The barrel is the robot's turning end: it carries 14 kg tools on an ISO 9409-1-50-7-M6 face, passes 57 N m of torque and 110 N m of tilt, and holds two M10 x 0.75 panel sockets for tool cables. Measured back from the front of the steel hub that drives it, the tool face lies 10.5 mm ahead, the hub's 85.92 mm rim runs to 11.5 mm, the sockets sit at 19.5 mm, 60° apart, and the head's fixed 84 mm nose begins at 47 mm, with a fixed 86.8 mm LED strip round it at 59.1 mm and a fixed light ring at 60 mm. The hub has six M3 threads on a 78 mm circle and a 6 mm roller standing out 3 mm on a 50 mm circle, midway between two of the threads; it is notched and grooved for the sockets and their leads, one opposite the roller and one 60° on, anticlockwise as seen from the tool; the place is indoors with splashes, and 200 are needed a year.

Everything but the holes and the engraving is round, so the barrel is turned from 6061 bar: the flange end first, then the cup is bored out. An 86 mm bore fits over the hub's rim and clears the fixed nose by 1 mm. The wall is 2 mm, the outside 90 mm, and the open end stops 0.6 mm short of the LED strip and 1.5 mm short of the light ring.

The standard asks for a 63 mm pilot and a 31.5 mm recess, each 6 mm long. That leaves a 4.5 mm floor against the hub and 10.5 mm of depth for the M6 threads. These go right through: a tool screw that enters further pushes the barrel off the hub and leaves the tool loose. The threads themselves don't show it, so "M6 MAX 10 mm DEEP" is engraved in the floor of the recess, inside their ring, where it is read before the tool goes on and takes nothing from the face that the tool bears on. The letters are 0.3 mm deep and leave 4.2 mm of floor under them. They only warn: whoever fits a tool must still check how far its screws enter. The screw opposite the pin hole stands over a socket's lead, but its end is about 4.7 mm wide and can't enter the lead's 3.5 mm groove in the hub. The pin hole goes right through, so its far end takes the hub's roller and clocks the barrel without another hole.

The M3 heads are sunk 3 mm and bear on 1.5 mm of metal. At 1.6 kN each that is about 62 MPa in shear. The sockets get only 2 mm of thread in the wall, the price of a slim barrel.

The model, in CadQuery:

```python
"""Tool barrel. Z points toward the tool, and the front of the hub lies at Z = 107.5."""

import math
import cadquery as cq

TOOL_FACE = 118
FLANGE_PILOT, FLANGE_RECESS, FLANGE_DEEP, FLANGE_CIRCLE = 63, 31.5, 6, 50  # ISO 9409-1-50-7-M6
BARREL_D, BARREL_TOP, BARREL_END, BARREL_EDGE, BARREL_WALL, BARREL_SCREWS = 90, 49, TOOL_FACE - FLANGE_DEEP, 5, 2, (3, 6, 78)
TOOL_DRIVE = 103
TOOL_HUB_T = 4.5
SOCKETS, SOCKET_Z, SOCKET_THREAD = (270, 330), 88, (10, 0.75)
WARNING, GROOVE = ("M6 MAX", "10 mm", "DEEP"), (0.4, 0.3)  # a longer screw would meet the hub; width and depth of the engraving
# The strokes of each letter, from corner to corner (x, y) on a grid 2 mm wide and 4 mm high.
LETTERS = {"M": "00 04 12 24 20", "6": "24 04 00 20 22 02", "A": "00 04 24 20,02 22", "X": "00 24,04 20", "1": "03 14 10", "0": "00 04 24 20 00",
           "m": "00 02 22 20,12 10", "D": "00 04 14 23 21 10 00", "E": "24 04 00 20,02 22", "P": "00 04 24 22 02", " ": ""}
METRIC = {3: (0.5, 3.4, 5.5, 3)}


def barrel_body():
    floor, bore = TOOL_DRIVE + TOOL_HUB_T, BARREL_D / 2 - BARREL_WALL
    recess, pilot, outer = FLANGE_RECESS / 2, (FLANGE_PILOT - 0.02) / 2, BARREL_D / 2
    return (
        cq.Workplane("XZ")
        .moveTo(0, floor)
        .lineTo(0, BARREL_END)
        .lineTo(recess, BARREL_END)
        .lineTo(recess, TOOL_FACE - 0.5)
        .lineTo(recess + 0.5, TOOL_FACE)
        .lineTo(pilot - 0.5, TOOL_FACE)
        .lineTo(pilot, TOOL_FACE - 0.5)
        .lineTo(pilot, BARREL_END)
        .lineTo(outer - BARREL_EDGE, BARREL_END)
        .tangentArcPoint((outer, BARREL_END - BARREL_EDGE), relative=False)
        .lineTo(outer, BARREL_TOP + 0.4)
        .lineTo(outer - 0.4, BARREL_TOP)
        .lineTo(bore + 0.4, BARREL_TOP)
        .lineTo(bore, BARREL_TOP + 0.4)
        .lineTo(bore, floor)
        .close()
        .revolve(360, (0, 0, 0), (0, 1, 0))
    )


def warning_grooves():
    """The longest reach of a tool's screws, engraved in the floor of the recess and read from the tool's side."""
    (wide, deep), grooves = GROOVE, []
    for row, line in enumerate(WARNING):
        for column, letter in enumerate(line):
            left, low = 3 * column + 0.5 - 1.5 * len(line), 4 - 6 * row
            for stroke in LETTERS[letter].split(","):
                spots = [(int(x), int(y)) for x, y in stroke.split()]
                for a, b in zip(spots, spots[1:]):
                    turn = math.degrees(math.atan2(b[1] - a[1], b[0] - a[0]))
                    groove = (
                        cq.Workplane("XY")
                        .box(math.dist(a, b) + wide, wide, deep + 1, centered=(True, True, False))
                        .rotate((0, 0, 0), (0, 0, 1), turn)
                        .translate((left + (a[0] + b[0]) / 2, low + (a[1] + b[1]) / 2, BARREL_END - deep))
                    )
                    grooves.append(groove.val())
    return grooves


m, count, circle = BARREL_SCREWS
floor = TOOL_DRIVE + TOOL_HUB_T

barrel = (
    barrel_body()
    # The pin hole first: a roller in its far end clocks the barrel on the hub.
    .copyWorkplane(cq.Workplane("XY", origin=(0, 0, TOOL_FACE)))
    .polarArray(FLANGE_CIRCLE / 2, 90, 360, 8)
    .hole(6, TOOL_FACE - floor)
    .copyWorkplane(cq.Workplane("XY", origin=(0, 0, BARREL_END)))
    .polarArray(circle / 2, 0, 360, count)
    .cboreHole(METRIC[m][1], 6, 3, BARREL_END - floor)
)

socket = cq.Workplane("YZ", origin=(BARREL_D / 2, 0, SOCKET_Z)).circle(SOCKET_THREAD[0] / 2).extrude(-3.5)
for angle in SOCKETS:
    barrel = barrel.cut(socket.rotate((0, 0, 0), (0, 0, 1), angle))

result = cq.Workplane(obj=barrel.val().cut(*warning_grooves()).clean())
```
